Each end of a reversible underwater thruster needs a ring that retains the rotor's bearing and guides water in or out. Heights run from the housing's end face, on the duct's axis.
- Housing: 120 mm across, with ten M2 threads, 4 mm deep, on a 116 mm circle, the first at +x.
- Bearing outer ring: 110 mm across, standing 6 mm high. It must not creep, but must come off by hand. Its shoulder may be 105 mm across at most.
- A shim, 109.6 × 103 × 0.3 mm, lies on the bearing with 0.1 mm of play.
- The rotor tube, bore 80 mm, spins at up to 3,500 rpm and ends at 6.5 mm.
- The bearing pushes outward with up to 350 N.
- Height no more than 21 mm.
- Seawater with sand; 600 a year.

The bearing already stands proud of the housing, so it centres the ring: a 110.03 mm seat slips over it, 6.4 mm deep for bearing, shim and play. In the seat a groove leaves 0.85 mm for a 1 mm O-ring. That 15% squeeze stops creep and still lets the ring slide off.

Ten M2 × 8 screws share 350 N, 35 N each, or 17 MPa. Their pocket floors are 5 mm up, which puts 3 mm of thread in the housing. The pockets break out through the side, because only 2 mm lies outside the screw circle.

A lip of 80 mm bore continues the tube's waterway, 0.5 mm clear of its end. From there a 25 mm radius opens into a rounded crest, 103 mm across, so water can enter without a sharp edge. The ring is 21 mm high.

It is turned from 6061-T6 tube, the pockets are milled, and it is tumbled and anodised against the sea.

The part in CadQuery (millimetres):

```python
"""End ring."""

from math import sqrt
import cadquery as cq

DUCT_D = 120
DUCT_L = 100
BORE_D = 80
HOUSING_L = 58
RING_L = (DUCT_L - HOUSING_L) / 2
SEAM_BREAK = 0.2
LEAD_IN = 0.4
BAND_L = 8
LIP_Z, LIP_LAND = 7, 0.8
CREST_D = 103
NOSE_R = 6
SHOULDER_R = 25
BELL_R = 25
RING_SCREWS = 10
RING_PCD = 116
POCKET_W = 4.4
POCKET_Z = 5
RING_HOLE_D = 2.2
BEARING_OD = 110
BEARING_W = 13
SEAT_D = BEARING_OD + 0.03  # 110 H7 once anodised
ABUTMENT_D = 104.8  # the outer ring's shoulder; the catalogue allows 105
BEARING_Z = 22  # inner faces from mid-length
END_PLAY = 0.2
SHIM_T = 0.3
SHIM_Z = BEARING_Z + BEARING_W + END_PLAY / 2
RING_SEAT_L = SHIM_Z + SHIM_T - HOUSING_L / 2
GRIP_W = 1.3
GRIP_DEPTH = 0.85
RING_GRIP_Z = 3.2


def nose_blend(start, radius, hand):
    """The point where the arc from start runs into the end ring's nose."""
    nose, start = cq.Vector(CREST_D / 2, RING_L - NOSE_R), cq.Vector(start)
    span = (nose - start).Length
    along = (radius ** 2 - (radius - NOSE_R) ** 2 + span ** 2) / (2 * span)
    way = (nose - start).normalized()
    centre = start + way * along + cq.Vector(-way.y, way.x) * (hand * sqrt(radius ** 2 - along ** 2))
    touch = centre + (nose - centre).normalized() * radius
    return touch.x, touch.y


r, seat, bore = DUCT_D / 2, SEAT_D / 2, BORE_D / 2
crease, lip = (r, BAND_L), (bore, LIP_Z + LIP_LAND)
outer, inner = nose_blend(crease, SHOULDER_R, 1), nose_blend(lip, BELL_R, -1)

ring = (
    cq.Workplane("XZ")
    .moveTo(*lip)
    .lineTo(bore, LIP_Z)
    .lineTo(ABUTMENT_D / 2, LIP_Z)
    .lineTo(ABUTMENT_D / 2, RING_SEAT_L)
    .lineTo(seat, RING_SEAT_L)
    .lineTo(seat, LEAD_IN)
    .lineTo(seat + LEAD_IN, 0)
    .lineTo(r - SEAM_BREAK, 0)
    .lineTo(r, SEAM_BREAK)
    .lineTo(*crease)
    .radiusArc(outer, -SHOULDER_R)
    .threePointArc((CREST_D / 2, RING_L), inner)
    .radiusArc(lip, -BELL_R)
    .close()
    .revolve(360, (0, 0, 0), (0, 1, 0))
)

grip = (
    cq.Workplane("XY", origin=(0, 0, RING_GRIP_Z - GRIP_W / 2))
    .circle(BEARING_OD / 2 + GRIP_DEPTH)
    .extrude(GRIP_W)
)
pockets = (
    cq.Workplane("XY", origin=(0, 0, POCKET_Z))
    .polarArray(RING_PCD / 2 + POCKET_W / 2, 0, 360, RING_SCREWS)
    .slot2D(2 * POCKET_W, POCKET_W)
    .extrude(RING_L)
)
holes = (
    cq.Workplane("XY")
    .polarArray(RING_PCD / 2, 0, 360, RING_SCREWS)
    .circle(RING_HOLE_D / 2)
    .extrude(POCKET_Z)
)

result = ring.cut(grip).cut(pockets).cut(holes)
```
